Where the push rod of a flap actuator leaves its plastic front cap, grain dust and hose water must stay outside (IP65). 20,000 of these seals are needed a year.
- The rod is polished stainless steel, 20 mm across. It slides 50 mm each way at about 7 mm/s and does not turn.
- The cap has a pocket round the rod, open to the front: 23.2 mm across and 3.5 mm deep. At its bottom is a groove 24.6 mm across and 1.5 mm wide. The hole behind it is 20.25 mm across.
- The seal must stay in the pocket when the rod drags it outward.
- A joint in the rod comes within 3 mm of the cap's front face, and the seal must not touch it.
- It is pushed in by hand, without tools or glue.

Two leak paths need closing, one along the moving rod and one round the pocket. A single ring moulded in TPU does both: it is elastic enough to snap in and resists abrasion by dust.

The lip is 19.2 mm across, so the 20 mm rod stretches it by 4% and it stays in contact. It points outward and scrapes the rod as it returns. It stands 1.2 mm proud of the cap, well short of the joint at 3 mm.

Round the outside, the body is 23.7 mm across in a 23.2 mm pocket, which squeezes it by 0.25 mm a side.

A bead of 24.5 x 1.4 mm sits in the groove and hooks 0.65 mm behind the pocket's wall. The heel clears the rod by only 0.3 mm a side, so with the rod in place the bead can slip out only if its section is squeezed by another 0.35 mm.

The model, in FreeCAD:

```python
"""Wiper."""

import FreeCAD as App
import Part
from FreeCAD import Vector

ROD_D = 20
WIPER_D, WIPER_SEAT = 23.2, 3.5
WIPER_GROOVE_D = 24.6
WIPER_GROOVE_W = 1.5


def turned(*profile):
    """Revolves (diameter, z) points about z."""
    points = [Vector(d / 2, 0, z) for d, z in profile]
    section = Part.Face(Part.makePolygon(points + points[:1]))
    return section.revolve(Vector(0, 0, 0), Vector(0, 0, 1), 360)


heel, seat, lip, bead = ROD_D + 0.6, WIPER_D + 0.5, ROD_D - 0.8, WIPER_GROOVE_D - 0.1
wiper = turned((heel, 0), (bead, 0), (bead, WIPER_GROOVE_W - 0.1), (seat, WIPER_GROOVE_W - 0.1), (seat, WIPER_SEAT - 0.2), (ROD_D + 2.2, WIPER_SEAT),
               (ROD_D + 1.3, WIPER_SEAT + 1.2), (lip, WIPER_SEAT + 1.2), (lip, WIPER_SEAT + 0.6), (heel, 2))

result = wiper
Part.show(result)
```
